- Two of these, face to face, clamp a drone's arm tube between two hub plates. One shape should serve as upper and lower half.
- Datum: tube axis, midway along the clamp; x outward along the tube.
- Tube: 60 mm outside, slid in from the end while the clamp is loose.
- Plate: inner face 34 mm from the axis, 3 mm thick, with M6 holes at (±42, ±35.5) and two 12 mm locating holes: at (42, -19) and (-42, 19) in the upper plate, at (42, 19) and (-42, -19) in the lower one.
- A ring dowel, 8 mm outside and 10 long, surrounds each bolt, half in each block.
- An M5 screw at (-42, 0) keys the tube.
- Load: 444 N m of arm moment, passed to the plates as 6.3 kN along x.
- Room: 57 mm each way along x, 86 mm wide, less what stands on the lower plate: at every arm a leg screw's head, 10.5 mm across and 3.3 high, at (16.4, 18.4) or (16.4, -18.4), and at one arm a cable grommet's rim, 16.8 mm across and 1.5 high, at (-3.4, -43.9).
- 800 a year.

The moment is best taken at two places far apart, so the tube sits in two saddles, each 18 mm long, at the ends of a 102 mm block. Their centres are 84 mm apart, and each carries 444 / 0.084 = 5.3 kN, only 5 MPa on 60 × 18 mm. The middle does little, so a window of 66 × 61 mm goes right through and leaves side walls of 4.5 mm. The window also clears the leg screw's head, and the waist, 70 mm wide outside, passes the grommet's rim by 0.5 mm.

Bolts would slip in their clearance holes under 6.3 kN. Two 12 mm pilots, 2.5 mm high, stand on the back and fit the plate's holes. When the block is turned over about the tube, they meet the lower plate's holes, so one shape is both halves.

The split face stops 0.5 mm short of the axis, which leaves a 1 mm gap for the bolts to close on the tube. Seats for the ring dowels are sunk from that face.

It is milled from 6061-T6 bar in two set-ups, saddles and dowel seats in one and pilots in the other, then anodised.

The part in build123d (millimetres):

```python
"""Root block."""

import functools
from build123d import *

TUBE_D = 60
TUBE_R = TUBE_D / 2
CLEAR = {3: 3.4, 4: 4.5, 5: 5.5, 6: 6.6, 8: 9}  # clearance holes
LEAD_IN = 0.4
SPLIT = 0.5  # half the gap of a split clamp
ROOT_L = 102
ROOT_W = 84
ROOT_H = 34
ROOT_SADDLE, ROOT_WAIST = 18, 35
ROOT_BOLT = (42, 35.5)  # through both plates and both blocks, into flange lock nuts
ROOT_SEAT = (8, 5.2)
ROOT_PILOT_Y, ROOT_PILOT_D, ROOT_PILOT_H = 19, 12, 2.5
UP = (Align.CENTER, Align.CENTER, Align.MIN)
piece = functools.cache


def four(x, y):
    return [(i * x, j * y) for i in (1, -1) for j in (1, -1)]


def outline(corners, plane=Plane.XY):
    """A sketch through corners (x, y), or (x, y, radius) where they are rounded."""
    area = sum(a[0] * b[1] - b[0] * a[1] for a, b in zip(corners, [*corners[1:], corners[0]]))
    with BuildSketch(plane) as sketch:
        Polygon(*[c[:2] for c in corners[::1 if area > 0 else -1]], align=None)
        for x, y, radius in (c for c in corners if len(c) == 3):
            fillet(sketch.vertices().sort_by_distance((x, y, 0))[0], radius)
    return sketch.sketch


def both_sides(half):
    """A half outline at y > 0, and its mirror image back."""
    return [*half, *[(c[0], -c[1], *c[2:]) for c in reversed(half)]]


def slab(x, y, radius, z):
    """A rounded rectangle from x[0] to x[1] and y[0] to y[1], at height z."""
    return outline([(x[0], y[0], radius), (x[1], y[0], radius), (x[1], y[1], radius), (x[0], y[1], radius)], Plane.XY.offset(z))


def holes(points, d, start, end, along="z"):
    """Holes at points (x, y) along z, (y, z) along x or (x, z) along y, in the piece that is being built."""
    place = {"z": lambda a, b: Pos(a, b, start), "x": lambda a, b: Pos(start, a, b) * Rot(0, 90, 0), "y": lambda a, b: Pos(a, start, b) * Rot(-90, 0, 0)}[along]
    with Locations(*[place(*p) for p in points]):
        Cylinder(d / 2, end - start, align=UP, mode=Mode.SUBTRACT)


ROOT_PILOTS, ROOT_KEY = [(k * ROOT_BOLT[0], -k * ROOT_PILOT_Y) for k in (1, -1)], (-ROOT_BOLT[0], 0)  # on a block's back; the tip of a screw keys the tube


@piece
def make_root_block():
    """Half of the clamp that holds an arm between the plates."""
    end, inner, side = ROOT_L / 2, ROOT_L / 2 - ROOT_SADDLE, ROOT_W / 2
    half = [(-end, side, 3), (-inner, side, 3), (-inner + 7, ROOT_WAIST, 8), (inner - 7, ROOT_WAIST, 8), (inner, side, 3), (end, side, 3)]
    with BuildPart() as clamp:
        extrude(outline(both_sides(half), Plane.XY.offset(SPLIT)), ROOT_H - SPLIT)
        holes([(0, 0)], TUBE_D, -end, end, "x")
        extrude(slab((-inner, inner), (-TUBE_R - 0.5, TUBE_R + 0.5), 6.5, 0), ROOT_H, mode=Mode.SUBTRACT)
        holes(four(*ROOT_BOLT), CLEAR[6], 0, ROOT_H)
        holes(four(*ROOT_BOLT), ROOT_SEAT[0], 0, ROOT_SEAT[1])
        holes([ROOT_KEY], 5, 0, ROOT_H)
        with Locations(*[(x, y, ROOT_H) for x, y in ROOT_PILOTS]):
            Cylinder(ROOT_PILOT_D / 2 - 0.02, ROOT_PILOT_H, align=UP)
        chamfer(clamp.edges().group_by(Axis.Z)[-1], LEAD_IN)
    return clamp.part


result = make_root_block()
```
